A 106 kg drone lands on four of these, 320 a year, each joining the lower ends of two 25 mm leg tubes. Measured along the ground from its middle, one leg comes in square at +25 mm, the other at −25 mm, leaning 18° outward; both are of weldable aluminium. Bought rubber shoes with a 32 mm bore, 46 mm outside, go 17 mm over each end, and in a hard landing one shoe may take 1.56 kN alone, about 54 mm from the middle.

The shoes want a 32 mm round at both ends, so the foot is a piece of 32 mm tube in 6061, which welds to the legs. The leaning leg sets its length of 130 mm. A foot of 122 mm would leave 17.5 mm beyond that leg at the crown, too little for the 17 mm shoe: a 3 mm weld bead would find only 0.5 mm there, and higher up the leg would run 1 to 2 mm into the shoe. With 4 mm more at each end the bead has 4.5 mm and the leg clears the shoe by 2 mm; that weld must still be kept small.

Each leg enters a 25.2 mm hole, one square and one at 18°. The holes go only to the tube's axis. As the legs are wider than the 24 mm bore, they come to rest there on narrow ledges, which sets their height for welding.

The wall is 4 mm because these holes take away most of the upper half of the section. The foot's length puts the load on a shoe about 58 mm from the middle, 4 mm further out than the brief reckons, so a landing on one shoe bends the foot at the hole by 1.56 kN × 33 mm = 51 N m. The lower half alone would then see about 135 MPa, more than the 110 MPa or so at which 6061 yields beside a weld. The walls left standing beside the hole, up to 10 mm above the axis, bring this down to about 87 MPa; the welded-in leg closes the section and shares the load.

The part in build123d (millimetres):

```python
"""Foot."""

import math
from build123d import *

GEAR_H = 425  # arms above the soles
BEAM_Y = 165
NOSE_BEAM_X = 615
CROSS_Z = -120
KNEE_X = 470
LEG_D = 25
FOOT_D, FOOT_WALL, FOOT_L, FOOT_Y, FOOT_SPREAD = 32, 4, 130, 238, 50  # long enough for a shoe beside the leaning leg and its weld
FERRULE_D = 46
FOOT_Z = FERRULE_D / 2 - GEAR_H
OUTER_LEG = Vector(0, BEAM_Y - FOOT_Y, CROSS_Z - FOOT_Z)  # from the foot up to the cross tube
INNER_LEG = OUTER_LEG + Vector(KNEE_X - NOSE_BEAM_X + FOOT_SPREAD, 0, 0)
LEG_RAKE = math.degrees(math.asin(-INNER_LEG.X / INNER_LEG.length))
X = Vector(1, 0, 0)
ON = (Align.CENTER, Align.CENTER, Align.MIN)


def facing(at, way):
    return Plane(Vector(at), z_dir=way).location


def tube(d, wall, length):
    with BuildPart(mode=Mode.PRIVATE) as piece:
        with BuildSketch():
            Circle(d / 2)
            Circle(d / 2 - wall, mode=Mode.SUBTRACT)
        extrude(amount=length)
    return piece.part


with BuildPart() as foot:
    with Locations(facing((-FOOT_L / 2, 0, 0), X)):
        add(tube(FOOT_D, FOOT_WALL, FOOT_L))
    with Locations((FOOT_SPREAD / 2, 0, 0), Location((-FOOT_SPREAD / 2, 0, 0), (0, -LEG_RAKE, 0))):
        Cylinder(LEG_D / 2 + 0.1, FOOT_D, align=ON, mode=Mode.SUBTRACT)

result = foot.part
```
